Three cable glands on each harness need a nut: 180,000 a year. It closes a ring of plastic fingers on a 6.0 ± 0.2 cable, must not work loose in 25 years outdoors, and is tightened by hand and finished with a spanner.

All positions run from the back of the housing's collar toward the cable:

- The collar is 18.8 across. A land at 0.4, from 14 to 17.6 across, stops the nut.
- Two opposite pawls, 15.7 across, stand up to 2.5.
- The spigot's thread is M14 × 1.5, from 3 to 18.5.
- The finger ring is 12 across from 20 to 22. Its fingers measure 11.2 at 22, 11.0 at 28.5 and 10.2 at their tips, at 30. With the nut home, the tips should be closed to about 9.1.

A cable pull of 80 N goes through the nut. It must pass a 22 mm gap.

Tightening should need no torque setting, so the nut simply runs down to the land, and that fixes how far the fingers close.

It is injection moulded in flame-retardant polycarbonate. The inside narrows from the front to the 6.6 cable exit, so an unscrewing core can form it, inside a fixed sleeve that shapes the teeth.

At the front, 24 teeth between 15.2 and 16.2 ride over the pawls with 0.25 of overlap a side. Each click is 1.5 / 24 = 0.06 mm of travel, so little tightness is lost between teeth. The thread follows from 4.5 to 20 and engages the spigot for 14 mm, one diameter.

From 25 to 31 a cone falls from 12.4 to 8.4. At the finger tips it measures 9.1, as asked.

Outside, the nut starts flush with the collar at 18.8 and slims toward six shallow finger hollows. A 13 mm hexagon at the tail takes the spanner.

CAD program (build123d, mm):

```python
"""Gland nut."""

from math import radians, tan
from build123d import *

CORE_DRAFT = 0.5
EDGE, LEAD_IN = 0.3, 0.5  # broken edges, and chamfers that guide
BODY_D = 18.8
THREAD_D = 14
NUT_GAP = 0.4
NUT_L = 38
HEX_AF = 13
HEX_L = 9.5
HEX_X = NUT_L - HEX_L
BELLY_X, BELLY_D, NUT_TAIL_D, EXIT_D, EXIT_L = 17, 18.2, 16, 6.6, 1.5
FLUTES, FLUTE_R, FLUTE_DEPTH, FLUTE_SLOPE = 6, 2.5, 0.1, 4
SKIRT_X = 4.5
TEETH = 24
CREST_D = 15.2
ROOT_D = 16.2
NUT_THREAD_END, NUT_BORE_D, CONE_X, CONE_END, CONE_END_D = 20, 12.4, 25, 31, 8.4


def turned(*outline):
    """A solid of revolution about X, from (x, diameter) corners."""
    with BuildPart() as part:
        with BuildSketch():
            Polygon(*[(x, d / 2) for x, d in outline], align=None)
        revolve(axis=Axis.X)
    return part.part


def rod(*steps):
    return turned((steps[0][0], 0), *steps, (steps[-1][0], 0))


def drafted(d, length):
    """The diameter of a core, that far toward its root from where it is d."""
    return d + 2 * length * tan(radians(CORE_DRAFT))


def nut_bore():
    """Ratchet teeth, thread, room for the pinch ring, the cone that closes it, and the cable's exit"""
    lip, pitch = NUT_L - EXIT_L, 360 / TEETH
    with BuildPart() as part:
        add(rod((NUT_GAP, THREAD_D), (NUT_THREAD_END, THREAD_D), (NUT_THREAD_END + 2 * LEAD_IN, drafted(NUT_BORE_D, CONE_X - NUT_THREAD_END)),
                (CONE_X, NUT_BORE_D), (CONE_END, CONE_END_D), (lip - LEAD_IN, drafted(CONE_END_D, CONE_END - lip)), (lip, EXIT_D), (NUT_L, EXIT_D)))
        with BuildSketch(Plane.YZ.offset(NUT_GAP)):
            Polygon(*[Vector(d / 2, 0).rotate(Axis.Z, k * pitch) for k in range(TEETH) for d in (CREST_D, ROOT_D)], align=None)
        extrude(amount=SKIRT_X - NUT_GAP, taper=CORE_DRAFT)
    return part.part


with BuildPart() as part:
    with BuildSketch():
        with BuildLine():
            flank = Line((NUT_GAP + EDGE, BODY_D / 2), (BELLY_X, BELLY_D / 2))
            tail = TangentArc(flank @ 1, (HEX_X, NUT_TAIL_D / 2), tangent=flank % 1)
            Polyline(tail @ 1, (HEX_X, 0), (NUT_GAP, 0), (NUT_GAP, BODY_D / 2 - EDGE), flank @ 0)
        make_face()
    revolve(axis=Axis.X)
    for k in range(FLUTES):  # grip hollows, one in front of each flat
        with BuildSketch(Rot(X=k * 360 / FLUTES) * Pos(HEX_X, NUT_TAIL_D / 2 - FLUTE_DEPTH) * Rot(Z=-FLUTE_SLOPE) * Plane.YZ.location):
            with Locations((FLUTE_R, 0)):
                Circle(FLUTE_R)
        extrude(amount=HEX_X, both=True, mode=Mode.SUBTRACT)
    with BuildSketch(Plane.YZ.offset(HEX_X)):
        RegularPolygon(HEX_AF / 2, 6, major_radius=False, rotation=30)
    extrude(amount=HEX_L, taper=CORE_DRAFT)
    chamfer(faces().sort_by(Axis.X)[-1].edges(), EDGE)
    add(nut_bore(), mode=Mode.SUBTRACT)

result = part.part
```
